Each of the three joints in a toy robot's arm has a screw on top, and this cap covers it. Depths are measured down from the hub's top face, on the joint's axis.

- The hub is an ABS moulding with a round recess, 14.1 across and 2.7 deep, ending on a ledge that is open inside 12.2.
- Inside the ledge the recess goes 0.6 deeper.
- The screw's head is 8 across and comes up to a depth of 1.3. It turns with the other half of the joint, so the cap must not touch it.
- The cap is in full view and should lie flush.
- Children will pick at it, and it must not come off, since it is a small part.
- The yearly need is 90,000.

There are only 1.3 mm over a screw head that moves, so the top is 1.1 mm thick and clears it by 0.2. A solid plug is therefore impossible, and the cap becomes a shallow cup, 14 mm across, whose 1.1 mm rim stands on the ledge. This sets it flush without any gauge, and the rim gives cement a wall to hold. Cement suits a cap that should never be opened, and it leaves no edge to pry at.

The visible face and the edge must stay free of a gate mark. I add a 1 mm wide rib inside the rim and gate the ABS moulding on its end, 5.2 mm from the axis. That point lies between the screw's head and the ledge, over the deeper part of the recess, so a gate stub up to 0.6 mm long keeps nothing from seating.

The model, in FreeCAD:

```python
"""Hub cap."""

import math
import FreeCAD as App
import Part
from FreeCAD import Vector

FINE_DRAFT = 0.7  # degrees, on the rim's outside
CAP_D = 14
CAP_T = 1.1
CAP_H = 2.7
CAP_GATE_R = 5.2
CAP_GATE_RIB = 1


def sin(angle):
    return math.sin(math.radians(angle))


def cos(angle):
    return math.cos(math.radians(angle))


def lean(height, draft=FINE_DRAFT):
    """How far a drafted wall of that height leans."""
    return abs(height) * sin(draft) / cos(draft)


def turned(*points):
    """A solid about z from the corners (radius, z) of its section."""
    corners = [Vector(x, 0, z) for x, z in points]
    section = Part.Face(Part.makePolygon(corners + corners[:1]))
    return section.revolve(Vector(0, 0, 0), Vector(0, 0, 1), 360)


r, foot = CAP_D / 2, CAP_D / 2 - lean(CAP_H)
cap = turned((0, 0), (r - 0.2, 0), (r, -0.2), (foot, 0.3 - CAP_H), (foot - 0.3, -CAP_H), (r - CAP_T, -CAP_H), (r - CAP_T, -CAP_T), (0, -CAP_T))

# the gate's rib ends inside the hub's ledge, over free room
half = CAP_GATE_RIB / 2
x1, x2 = CAP_GATE_R, CAP_GATE_R + CAP_GATE_RIB
a, b = Vector(x1, -half, -CAP_T), Vector(x2, -half, -CAP_T)
c, d = Vector(x2, half, -CAP_T), Vector(x1, half, -CAP_T)
slot = Part.Wire([
    Part.LineSegment(a, b).toShape(),
    Part.Arc(b, Vector(x2 + half, 0, -CAP_T), c).toShape(),
    Part.LineSegment(c, d).toShape(),
    Part.Arc(d, Vector(x1 - half, 0, -CAP_T), a).toShape(),
])
rib = Part.Face(slot).extrude(Vector(0, 0, CAP_T - CAP_H))

result = cap.fuse(rib).removeSplitter()
Part.show(result)
```
